The bonnet parts vacuum from air in a pneumatic valve. Its front closes the body; its back carries the air cylinder. The datum is the front joint face.

**Front:** body flange 82 mm across, bore 53 mm, with a 53 x 3 mm seal ring in a recess 61 mm wide. Its four M5 screws, on a 69 mm circle at 35° and every 90° on, reach 9 mm past the joint. A thin-walled welded bellows, 42 mm outside and 27 mm inside, ends 7 mm in front and must be joined tight.

**Through the middle:** a moving spring, 25 mm outside.

**Back:** a 52 mm square barrel. Its four M5 screws, on a level 40 mm square, reach 5.5 mm beyond its face. It must clamp a cover's brim, 46.9 mm across and 2 mm thick, and centre it.

The bellows' inside must breathe to the room. Thrust is 1 kN; vacuum 1e-8 mbar; 2,000 a year.

Three seats must share an axis, so this is a turned 304 disc, 82 mm across and 12 mm thick, drilled and slotted afterwards.

In front, a 52.6 mm spigot, 4 mm long, centres it in the body. A 39 mm neck then carries a lip 42 mm across and only 0.8 mm thick, so the thin bellows can be welded without a heavy heat sink behind it. The 26 mm bore clears the spring by 0.5 mm all round.

The barrel's screw holes lie 28.3 mm from the axis, right under the seal ring. They are therefore blind, 8.5 mm deep. The body's screws are outside the ring, so those threads go through.

The brim's recess is 47 mm across and 1.9 mm deep, which leaves the brim 0.1 mm proud for the barrel to clamp. A slot 3 mm wide and 4 mm deep runs under brim and barrel to 31.5 mm from the axis, where it opens to the room.

CAD program (OpenSCAD, mm):

```openscad
// Bonnet.

$fn = 192;

DISC_D = 82;
BONNET_T = 12;
BONNET_R = 1.5;
SEAM = 0.5;
SPIGOT_D = 52.6;
SPIGOT_L = 4;
BOLT_CIRCLE = 69;
BOLT_START = 35;
BOLT_COUNT = 4;
M5 = 5;
BONNET_BORE = 26;
VENT_W = 3;
VENT_DEEP = 4;
VENT_END = 30;
BELLOWS_D = 42;
COLLAR_H = 3;
COLLAR_NECK = 39;
LIP_T = 0.8;
TIE_SQUARE = 40;
TIE_TAP = 8.5;
BRIM_D = 47;
BRIM_T = 2;
NIP = 0.1;

TOP = SPIGOT_L + COLLAR_H;
eps = 0.01;

// A round step on the z axis, from z up over a length.
module disc(d, z, length) {
    translate([0, 0, z]) cylinder(d = d, h = length);
}

module body() {
    rotate_extrude()
        polygon(concat(
            [[0, -BONNET_T]],
            [for (a = [-90 : 5 : 0])
                [DISC_D / 2 - BONNET_R + BONNET_R * cos(a),
                 -BONNET_T + BONNET_R + BONNET_R * sin(a)]],
            [
                [DISC_D / 2, -SEAM],
                [DISC_D / 2 - SEAM, 0],
                [SPIGOT_D / 2, 0],
                [SPIGOT_D / 2, SPIGOT_L - SEAM],
                [SPIGOT_D / 2 - SEAM, SPIGOT_L],
                [COLLAR_NECK / 2, SPIGOT_L],
                [COLLAR_NECK / 2, TOP - LIP_T],
                [BELLOWS_D / 2, TOP - LIP_T],  // weld lip
                [BELLOWS_D / 2, TOP],
                [0, TOP]
            ]
        ));
}

difference() {
    body();

    disc(BONNET_BORE, -BONNET_T - eps, BONNET_T + TOP + 2 * eps);
    disc(BRIM_D, -BONNET_T - eps, BRIM_T - NIP + eps);

    for (i = [0 : BOLT_COUNT - 1])
        rotate([0, 0, BOLT_START + i * 360 / BOLT_COUNT])
            translate([BOLT_CIRCLE / 2, 0, 0])
                disc(M5, -BONNET_T - eps, BONNET_T + 2 * eps);

    for (x = [-1, 1], y = [-1, 1])
        translate([x * TIE_SQUARE / 2, y * TIE_SQUARE / 2, 0])
            disc(M5, -BONNET_T - eps, TIE_TAP + eps);

    // the bellows breathes through this slot, under the barrel
    hull()
        for (y = [0, -VENT_END])
            translate([0, y, 0])
                disc(VENT_W, -BONNET_T - eps, VENT_DEEP + eps);
}
```
